Datum: the hinge line, and the leaf's mid-height on it.

- Moving half of a small pin hinge; two carry a 70 g lantern door.
- Fixed to the flat front of the door's side strip. That face is 1.8 mm behind the hinge line and is flat from 3.9 to 8.5 mm to one side of it. Its rounded edge reaches to 2.5 mm.
- Turns on a 1.6 mm pin, through at least 120 degrees.
- Shares the pin with one fixed knuckle, 3.6 mm across, that reaches from 2.8 mm above the datum to 2.2 mm below. The door's weight rests on that knuckle's top.
- A knock of 5 g puts 3.4 N on the pair.
- The welded door, the welded body and the pins are painted before the door is hung.
- Height limit 20 mm. 40,000 a year.

The door should rest on a knuckle and not hang on the pin, so this leaf has two knuckles that straddle the fixed one. The slot between them is 5.8 mm: 0.1 mm above the fixed knuckle, where the weight bears, and 0.7 mm below, so that only the top touches.

It is a 15 mm long strip of 0.8 mm DC01, notched, curled and parted in a progressive die. Each knuckle is 4.6 mm long and curled 295 degrees to a 2.0 mm bore. The 0.4 mm of play takes paint on pin and bore. The slot is cut 2.4 mm back from the hinge line, which clears the fixed knuckle by 0.6 mm as the door turns.

The leaf lies on the flat of the door's side over 4.3 mm, room for two spot welds 9 mm apart. Their marks are 3 mm dimples, which end 0.2 mm short of the side's rounded edge.

CAD program (CadQuery, mm):

```python
"""Door leaf. The hinge line runs along X at Y = 1, Z = 7, with X pointing down; the leaf's mid-height is at X = 0."""

import math
import cadquery as cq

T, FRAME_T = 0.6, 0.8  # sheet of the shell, and of the posts, stiles and door fittings
GLASS_T = 2.5
GLASS_ROOM = GLASS_T + 0.3
DOOR_PROUD = FRAME_T + T + GLASS_ROOM + T + 0.4  # stile, rail, glass, wing and clearance
PIN_D = 1.6
CURL = 295
WIRE_PLAY = 0.4
KNUCKLE_R = (PIN_D + WIRE_PLAY) / 2
HINGE_Y, HINGE_Z = 1, DOOR_PROUD + FRAME_T + KNUCKLE_R
LEAF_Y = 7.2
DENT_D, DENT_DEPTH, DENT_PITCH, DENT_Y = 3, 0.15, 9, -4.6  # the spot welds' marks on the door leaves
HINGE_L = 15
KNUCKLE_L, KNUCKLE_ABOVE, KNUCKLE_BELOW = 5, 0.1, 0.7  # the body's knuckle and its end play: the door bears on its top
KNUCKLE_ROOM = KNUCKLE_R + FRAME_T + 0.6


def curl_point(radius, angle):
    """A point of the curl in the YZ plane, that many degrees on from its foot."""
    a = math.radians(angle - 90)
    return HINGE_Y + radius * math.cos(a), HINGE_Z + radius * math.sin(a)


# A flat on the stile that ends in a curl round the wire
leaf = (
    cq.Workplane("YZ")
    .moveTo(-LEAF_Y, DOOR_PROUD)
    .lineTo(HINGE_Y, DOOR_PROUD)
    .threePointArc(curl_point(KNUCKLE_R + FRAME_T, CURL / 2), curl_point(KNUCKLE_R + FRAME_T, CURL))
    .lineTo(*curl_point(KNUCKLE_R, CURL))
    .threePointArc(curl_point(KNUCKLE_R, CURL / 2), (HINGE_Y, DOOR_PROUD + FRAME_T))
    .lineTo(-LEAF_Y, DOOR_PROUD + FRAME_T)
    .close()
    .extrude(HINGE_L / 2, both=True)
)

knuckle_gap = cq.Workplane("XY", origin=(0, HINGE_Y, HINGE_Z)).box(
    KNUCKLE_ABOVE + KNUCKLE_L + KNUCKLE_BELOW, 2 * KNUCKLE_ROOM, 2 * KNUCKLE_ROOM
)

dents = (
    cq.Workplane("XY", origin=(0, DENT_Y, DOOR_PROUD + FRAME_T))
    .rarray(DENT_PITCH, 1, 2, 1)
    .circle(DENT_D / 2)
    .extrude(DENT_DEPTH, both=True)
)

result = leaf.cut(knuckle_gap).cut(dents)
```
